A tiller's rotor has eight discs along a 170 mm tube. Each disc has a hub flange fixed to the tube and an outer ring that carries the digging plates. We need the piece that joins the two, 96 a year.

The datum is the rotor's axis. Flange and ring are both 12 mm thick and lie in one plane, so your part can sit flat against both. The flange is 300 mm across and has six 17.5 mm holes at 122 mm radius, the first at 0°. The ring starts at 358 mm radius and has six more at 398 mm, the first at 30°. M16 bolts come through from their side, and there is no room for nuts.

The rotor turns at 450 rpm with a peak torque of 3.1 kN·m, which one disc may have to take alone when it strikes a rock. Soil must pass through freely.

A full disc would hold soil in the rotor, so this is a star with six arms and open spaces between them. It is laser-cut from 16 mm S355 and drilled and tapped M16 in a jig, which replaces the nuts.

The middle is a disc of 165 mm radius with a 171 mm hole that slips over the tube. The six inner threads lie between the arms. The arms point at the ring's holes and widen to 180 mm where they meet the ring. They end at 424 mm radius, so they overlap the ring by 66 mm.

For the worst blow I let one arm carry everything: 3,100 / 0.398 = 7.8 kN at its bolt. At the root, 233 mm further in, that bends a section 121 mm wide and 16 mm thick with 1.8 kN·m, or 47 MPa. The waist at about 280 mm radius, 92 mm wide, sees less. What a mine does to it has to be tested.

The model, in CadQuery:

```python
"""Rotor spider."""

import cadquery as cq

ROTOR_TUBE_D = 170
SPIDER_T = 16
HUB_BOLT_R = 122
RIM_BOLT_R = 398

arm = (
    cq.Workplane("XY")
    .polyline([(120, -66), (295, -44), (368, -90), (424, -72), (424, 72), (368, 90), (295, 44), (120, 66)])
    .close()
    .extrude(SPIDER_T)
    .edges(cq.selectors.BoxSelector((290, -50, 0), (300, 50, SPIDER_T)))
    .fillet(60)
)

spider = cq.Workplane("XY").circle(165).extrude(SPIDER_T)
for k in range(6):
    spider = spider.union(arm.rotate((0, 0, 0), (0, 0, 1), 30 + 60 * k))

holes = (
    cq.Workplane("XY")
    .circle((ROTOR_TUBE_D + 1) / 2)
    .polarArray(HUB_BOLT_R, 0, 360, 6)
    .circle(16 / 2)
    .extrude(SPIDER_T)
)
rim_holes = cq.Workplane("XY").polarArray(RIM_BOLT_R, 30, 360, 6).circle(16 / 2).extrude(SPIDER_T)

result = spider.cut(holes).cut(rim_holes)
```
